Inside a robot's forearm, this hollow shaft takes the drive for turning the wrist from a belt-driven hub at the rear to a reducer at the front, at up to 3,100 rpm and 24 N m, and it must pull out of the hub when the wrist is removed. From a shoulder in the reducer's input gear, its datum, the gear has a press-fit bore of 45 mm, 86.5 long, with a low 5 mm keyway; the hub's socket has 54 involute teeth of module 0.8 and 20°, from 848.5 to 873.5 mm. Another shaft, 32 mm across, turns inside it at its own speed over the whole length; the maker needs 1,500 a year.

The gear fixes the outside at 45 mm and the inner shaft needs more than 32, so precision C45 tube with a 35 mm bore leaves a 5 mm wall and 1.5 mm of running gap. Only the ends need turning.

Over the free 0.76 m it would whirl at about 12,000 rpm, four times its speed, so it needs no bearing on the way.

At the gear it is pressed and keyed. A low key, sunk 1.9 mm, leaves 3.1 mm of wall; a standard one sunk 3 would leave 2. At the rear 24 mm of teeth are hobbed, thinned by 0.08 so that they slide in. The tube ends 3 mm short of the socket's far end.

A 14 mm neck, 41 mm across, lets the hob run out. It is the thinnest section, with 3 mm of wall, and sees 4 MPa in shear. The outside is ground for the press fit and for balance.

The part in CadQuery (millimetres):

```python
"""A4 drive tube. The shoulder in the input gear, the datum, lies at z = 92, and the hub lies toward +z."""

import math
import cadquery as cq

FOREARM_LENGTH = 1100
TIGHT = 0.012  # a shaft's seat (m5) lies so much over its nominal size, and a tight bore (N7) so much under it
KEY_W = 5
KEY_L = 12
LOW_KEY_SINK = 1.9


def polar(r, angle):
    return r * math.cos(math.radians(angle)), r * math.sin(math.radians(angle))


CROSS_Y = 203.5
OUTER_D, HUB_D = 45, 55
OUTER_SEAT = OUTER_D + TIGHT
ELBOW_U = FOREARM_LENGTH - CROSS_Y
SPLINE_MODULE, SPLINE_PLAY, SPLINE_NECK = 0.8, 0.08, 14
A4_TEETH = 54
BORE_D = 35
KEY_Z = 152
EDGE = 0.5  # chamfer of the ends
STEP_EDGE = 0.042  # chamfer of the low step at the neck


def spline_d(teeth, height):
    """The diameter that lies so many modules over the pitch circle."""
    return round(SPLINE_MODULE * (teeth + 2 * height), 1)


def spline_points(teeth, heights, play):
    """Outline of 20 degree involute teeth through heights in modules, thinned by a play."""
    pitch_r = SPLINE_MODULE * teeth / 2
    base_r = pitch_r * math.cos(math.radians(20))

    def involute(r):
        pressure = math.acos(min(base_r / r, 1))
        return math.tan(pressure) - pressure

    flank = []
    for h in heights:
        r = pitch_r + SPLINE_MODULE * h
        half = (math.pi * SPLINE_MODULE / 2 - play) / 2 / pitch_r + involute(pitch_r) - involute(r)
        flank.append((r, math.degrees(half)))
    return [polar(r, 360 * k / teeth + side * half) for k in range(teeth) for side in (-1, 1) for r, half in flank[::-side]]


bottom = 92
start, end = ELBOW_U + 42, ELBOW_U + 66
neck = start - SPLINE_NECK  # a neck lets the hob run out

seat_r = OUTER_SEAT / 2
bore_r = BORE_D / 2
tip_r = spline_d(A4_TEETH, 1) / 2
neck_r = spline_d(A4_TEETH, -1.4) / 2

profile = [
    (bore_r + EDGE, bottom),
    (seat_r - EDGE, bottom),
    (seat_r, bottom + EDGE),
    (seat_r, neck - STEP_EDGE),
    (seat_r - STEP_EDGE, neck),
    (neck_r, neck),
    (neck_r, start),
    (tip_r, start),
    (tip_r, end - EDGE),
    (tip_r - EDGE, end),
    (bore_r + EDGE, end),
    (bore_r, end - EDGE),
    (bore_r, bottom + EDGE),
]
tube = (
    cq.Workplane("XZ")
    .polyline([(-r, z) for r, z in profile])
    .close()
    .revolve(360, (0, 0, 0), (0, 1, 0))
)

keyseat = (
    cq.Workplane(cq.Plane(origin=(OUTER_D / 2 - LOW_KEY_SINK, 0, KEY_Z), xDir=(0, 0, 1), normal=(1, 0, 0)))
    .slot2D(KEY_L, KEY_W)
    .extrude(KEY_W)
)

tooth_gaps = (
    cq.Workplane("XY", origin=(0, 0, start - 1))
    .circle(HUB_D / 2)
    .polyline(spline_points(A4_TEETH, (-1.25, -0.5, 0.3, 1.1), SPLINE_PLAY))
    .close()
    .extrude(end - start + 2)
)

result = tube.cut(keyseat).cut(tooth_gaps)
```
